A foot for a table-top kitchen machine that is clamped to the table.

- It sits in a downward-open steel channel, 20 mm wide inside, with 1.5 mm inner bend radii. The flanges reach 5 mm below the web's underside.
- The web is 1.5 mm thick, with a 6 mm hole on the channel's middle line, countersunk at 90 degrees from above to 7.8 mm. A flat plate lies on the web, so nothing may stand above it.
- It must go in by hand from below and stay in when the machine is lifted.
- Load: up to 600 N straight down. The flanges should stay off the table at that load.
- It must not slip on, or mark, a kitchen table.
- 400,000 a year.

Grip on the table and a push-in fit both point to rubber, compression moulded in one piece with its stud.

The block is 20 mm wide to fill the channel and 18 mm long. Its upper edges have the channel's 1.5 mm radius, so it beds against the web. At 7.5 mm high it leaves the flanges 2.5 mm off the table. I estimate that 600 N squashes it by about 2.1 mm, to be tested; the pressure on the sole's flat is about 2.8 MPa.

The stud is 6 mm, with a barb 0.45 mm proud all round. That is small enough to squeeze through the hole and to strip from the mould, and it opens out in the countersink. The stud ends flush with the web's top.

The plan corners have a 6 mm radius, the sole's edge 1 mm. The sole has a core 8 mm wide and 3 mm deep.

The part in CadQuery (millimetres):

```python
"""Foot."""

import cadquery as cq

BASE_T = 1
BASE_Z = 10
UNDER_Z = BASE_Z - BASE_T
FOOT_L = 20
FOOT_W = 18
FOOT_R = 6
FOOT_STUD_D, FOOT_SINK, FOOT_CORE_D, FOOT_CORE_H = 6, 0.9, 8, 3  # the stud snaps into the countersunk hole in the channel's web
FOOT_PLATE_T = 1.5
FOOT_H = UNDER_Z - FOOT_PLATE_T

stud, barb = FOOT_STUD_D / 2, FOOT_SINK / 2
foot = (
    cq.Workplane("XY")
    .rect(FOOT_L, FOOT_W)
    .extrude(FOOT_H)
    .edges("|Z")
    .fillet(FOOT_R)
    .faces("<Z")
    .edges()
    .fillet(1)
    .faces(">Z")
    .edges()
    .fillet(FOOT_PLATE_T)
)
snap = (
    cq.Workplane("XZ")
    .polyline([(0, FOOT_H), (stud, FOOT_H), (stud, UNDER_Z - FOOT_SINK), (stud + barb, UNDER_Z - barb), (stud, UNDER_Z), (0, UNDER_Z)])
    .close()
    .revolve(360, (0, 0, 0), (0, 1, 0))
)
core = cq.Workplane("XY").circle(FOOT_CORE_D / 2).extrude(FOOT_CORE_H)

result = foot.union(snap).cut(core)  # cored out
```
